We need the long side member of an overhead carriage that runs on two rails and carries a lift arm. There are two per carriage, 300 a year. Measure from mid-length and from the frame's underside.

- Trolley bolts: horizontal M16 in 24 mm crush sleeves, at ±441, 77 up.
- Bumper bolts: M10, at ±371, 77 up.
- Safety cables: 21 mm openings at ±389, 30 up.
- Accessory brackets on the outer side only: 7 mm holes at ±256 and ±338, 72 up.
- Two 75 mm square cross members meet the inner side at ±267.5, undersides flush.

The worst trolley pushes with 5.6 kN; the opposite one pulls with 3.2 kN. Room is 1,100 long, 110 high and 60 wide. It works indoors, in dust.

The member is a short cantilever from each cross tube out to the trolley bolt: 5.6 kN x 173 mm = 0.97 kN m. A hollow section stands this well and also takes the twist of an off-centre load. I choose 100 x 50 x 5 in S355, upright, whose section modulus of about 32,000 mm3 gives 30 MPa.

It is sawn to 990 mm, which leaves 54 mm beyond each trolley bolt, and then drilled; nothing else needs machining. The trolley holes are 24.2 mm and go through both walls, so that a sleeve can be slid in and welded. Without it an M16 bolt would squeeze the walls together. Bumper and cable holes also pass right through. The bracket holes pierce only the outer wall. The hole pattern is symmetrical about mid-length, so one part serves both sides when turned end for end.

The model, in CadQuery:

```python
"""Side tube."""

import cadquery as cq

FRAME_LENGTH = 990
SIDE = (50, 100, 5)  # hollow sections: width, height, wall
STATION_X, STATION_Z = 441, 27  # M16 trolley bolts, from the middle of a side tube
SLEEVE_D = 24
SIDE_HOLES = [(STATION_X, STATION_Z, SLEEVE_D + 0.2), (371, STATION_Z, 11), (389, -20, 21)]  # trolley, bumper, safety cable: x, z, diameter
BRACKET_HOLES = [(338, 22, 7), (256, 22, 7)]  # for accessories, in the outer wall only
SIDES = (-1, 1)


def hollow_section(length, width, height, wall, corner=None):
    """A hollow section along X; a cold-formed one has corners of twice its wall."""
    corner = corner or 2 * wall
    bore = (
        cq.Workplane("XY")
        .box(length, width - 2 * wall, height - 2 * wall)
        .edges("|X")
        .fillet(corner - wall)
    )
    return cq.Workplane("XY").box(length, width, height).edges("|X").fillet(corner).cut(bore)


tube = hollow_section(FRAME_LENGTH, *SIDE)
for holes, depth in ((SIDE_HOLES, SIDE[0]), (BRACKET_HOLES, SIDE[2])):
    for x, z, d in holes:
        drills = (
            cq.Workplane("XZ", origin=(0, -SIDE[0] / 2, 0))
            .pushPoints([(end * x, z) for end in SIDES])
            .circle(d / 2)
            .extrude(-depth)
        )
        tube = tube.cut(drills)

result = tube
```
